We need a soft tyre that children can push onto a toy car's rim by hand and that gives grip on hall floors. It should look like a racing tyre with real tread. Each car has four: 200,000 a year.

Zero is the wheel's inner edge, measured outward. The rim's barrel is 23 mm across from 0.9 to 12.8 mm. At its inner end a lip, 23.8 mm across, runs from 0.4 to 0.9 mm, tapering to 23 mm at zero. From 12.8 to 14 mm there is a flange 24.4 mm across. Two opposite ribs, 1.5 mm wide and 0.45 mm high, stand on the barrel from 10.8 to 12.8 mm.

The tyre must roll at 35 mm diameter. The car's deck passes 18.3 mm from the axis, and a belt runs 0.5 mm inside zero. A wheel carries up to 0.5 N and may have to pass on 9.7 mN m.

With only 0.5 N on it, a solid tyre would hardly give and would waste material. This one is a hollow TPE shell with walls of about 1.3 mm, thinning to 0.8 mm beside the outer bead.

Two beads with 22.5 mm bores sit on the 23 mm barrel, 0.25 mm tight a side. To pass the lip they stretch by 23.8 / 22.5, about 6%, which a hand manages. Two notches fit over the rim's ribs with little play, so the drive does not depend on the beads' friction.

Twenty lugs on the outer shoulder reach the full 35 mm and carry the car. They are square across the tread and swept aside on the sidewall. Further in come 20 staggered blocks, 60 fine ribs and a smooth band, each a little lower.

The mould parts at the crown. Its two outer pieces draw off to either side and leave the tyre on the mandrel that forms the hollow; air then stretches it off. Twenty of the fine ribs lie in line with gaps between the blocks and stand 0.19 mm above the floor there. The inner piece squeezes past them as it draws: 0.19 mm in a wall of 1.5 mm is 13%, which soft TPE takes.

The part in FreeCAD (millimetres):

```python
"""Tyre."""

import FreeCAD as App
import Part
from FreeCAD import Vector
from math import cos, radians, sin

WHEEL_R = 17.5
FIT = 0.1  # play across the rim's lip and flange; the notches have half of it
LEAD_IN = 0.3
WHEEL_W, FACE_R, FACE_T = 14, 12.2, 1.2
BARREL_R = 11.5
RIM_LIP_H, RIM_LIP_L = 0.4, 0.9  # the tyre is stretched over this lip
TYRE_WALL, TYRE_GRIP = 1.3, 0.25  # its beads are stretched this much on the barrel, a side
KEY_W, KEY_H, KEY_L = 1.5, 0.45, 2  # two ribs that drive the tyre
CROWN_R, CROWN_Z, HEM_R, SIDEWALL_R, SIDEWALL_Z = 16.7, 8.5, 16.4, 13.2, 13.2
LUGS, LUG_ANGLE, SHOULDER_R = 20, 10, 2.4
LUG_KNEE_R, LUG_SWEEP = 15.5, 6  # on the sidewall each lug bends aside by this angle
BLOCK_R, BLOCK_Z = 17.1, 6
RIBS, RIB_ANGLE, RIB_R, RIB_Z = 60, 3, 16.8, 3

ORIGIN, AXIS = Vector(0, 0, 0), Vector(0, 0, 1)


def crown_profile(points):
    """A face in the XZ plane, closed by an arc that leaves the last point along +Z."""
    points = [Vector(x, 0, z) for x, z in points]
    start, end = points[-1], points[0]
    chord = end - start
    radius = chord.Length ** 2 / (2 * abs(chord.x))
    centre = start - Vector(radius, 0, 0)
    middle = centre + ((start - centre) + (end - centre)).normalize() * radius
    arc = Part.Arc(start, middle, end).toShape()
    return Part.Face(Part.Wire(Part.makePolygon(points).Edges + [arc]))


def around(shape, count, start_angle):
    """Copies of a shape, evenly spaced around the Z axis."""
    return [shape.rotated(ORIGIN, AXIS, start_angle + i * 360 / count) for i in range(count)]


def tyre_keys(play=0):
    """The two short ribs on the rim's barrel; with play added, they cut the tyre's notches."""
    width, height = KEY_W + play, KEY_H + play
    z = WHEEL_W - FACE_T - KEY_L
    return Part.makeCompound([
        Part.makeBox(width, 2 * height, KEY_L, Vector(-width / 2, y - height, z))
        for y in (-BARREL_R, BARREL_R)
    ])


def tyre_room():
    """The hollow of the tyre and the bores of its two beads, in section."""
    back = WHEEL_W - FACE_T
    bore, rebate, heel = BARREL_R - TYRE_GRIP, BARREL_R + RIM_LIP_H + FIT / 2, RIM_LIP_L + TYRE_WALL
    shoulder = (FACE_R + TYRE_WALL / 2, back - TYRE_WALL / 2)
    return crown_profile([
        shoulder, (bore, back - TYRE_WALL), (bore, back), (FACE_R + FIT / 2, back), (FACE_R + FIT / 2, WHEEL_W), (0, WHEEL_W), (0, 0),
        (rebate, 0), (rebate, RIM_LIP_L), (bore, RIM_LIP_L), (bore, heel), (bore + TYRE_WALL / 2, heel), (bore + 1.5 * TYRE_WALL, TYRE_WALL),
        (HEM_R - 1.5 * TYRE_WALL, TYRE_WALL), (HEM_R - TYRE_WALL, 1.5 * TYRE_WALL), (CROWN_R - TYRE_WALL, CROWN_Z),
    ])


def tread_block(low, high, radius, angle):
    """A raised piece of the tread, starting at +x."""
    inner = radius - TYRE_WALL
    section = Part.makePolygon([
        Vector(inner, 0, low), Vector(radius, 0, low), Vector(radius, 0, high), Vector(inner, 0, high), Vector(inner, 0, low),
    ])
    return Part.Face(section).revolve(ORIGIN, AXIS, angle)


# A hollow shell of its own, which snaps over the rim's lip and is driven by its two ribs
top = WHEEL_W - LEAD_IN

lug_inner = SIDEWALL_R + LEAD_IN
arc_x, arc_z = WHEEL_R - SHOULDER_R, top - SHOULDER_R
arc_start, arc_end = Vector(WHEEL_R, 0, arc_z), Vector(arc_x, 0, top)
arc_middle = Vector(arc_x + SHOULDER_R * cos(radians(45)), 0, arc_z + SHOULDER_R * sin(radians(45)))
section = Part.Wire(
    Part.makePolygon([arc_end, Vector(lug_inner, 0, top), Vector(lug_inner, 0, CROWN_Z), Vector(WHEEL_R, 0, CROWN_Z), arc_start]).Edges
    + [Part.Arc(arc_start, arc_middle, arc_end).toShape()]
)
shoulder_lug = Part.Face(section).revolve(ORIGIN, AXIS, 2 * LUG_ANGLE)

# square across the tread, swept on the sidewall
flank = [(SIDEWALL_R, LUG_SWEEP), (LUG_KNEE_R, 0), (WHEEL_R + TYRE_WALL, 0)]
outline = flank + [(r, angle + LUG_ANGLE) for r, angle in flank[::-1]]
corners = [Vector(r * cos(radians(angle)), r * sin(radians(angle)), 0) for r, angle in outline]
lug_plan = Part.Face(Part.makePolygon(corners + corners[:1]))
shoulder_lug = shoulder_lug.common(lug_plan.extrude(Vector(0, 0, WHEEL_W)))

carcass = crown_profile([
    (SIDEWALL_R, SIDEWALL_Z), (SIDEWALL_R - LEAD_IN, top), (0, top), (0, 0), (HEM_R, 0), (CROWN_R, CROWN_Z),
])
tyre = carcass.revolve(ORIGIN, AXIS, 360)
hem = [e for e in tyre.Edges if isinstance(e.Curve, Part.Circle) and abs(e.CenterOfMass.z) < 0.01]
tyre = tyre.makeFillet(TYRE_WALL / 2, hem)

tyre = tyre.multiFuse(around(shoulder_lug, LUGS, -LUG_ANGLE / 2)).removeSplitter()
block = tread_block(BLOCK_Z, CROWN_Z, BLOCK_R, LUG_ANGLE)
tyre = tyre.multiFuse(around(block, LUGS, 180 / LUGS - LUG_ANGLE / 2)).removeSplitter()
rib = tread_block(RIB_Z, BLOCK_Z, RIB_R, RIB_ANGLE)
tyre = tyre.multiFuse(around(rib, RIBS, -RIB_ANGLE / 2)).removeSplitter()

tyre = tyre.cut(tyre_room().revolve(ORIGIN, AXIS, 360))
tyre = tyre.cut(tyre_keys(FIT / 2)).removeSplitter()

result = tyre
Part.show(result)
```
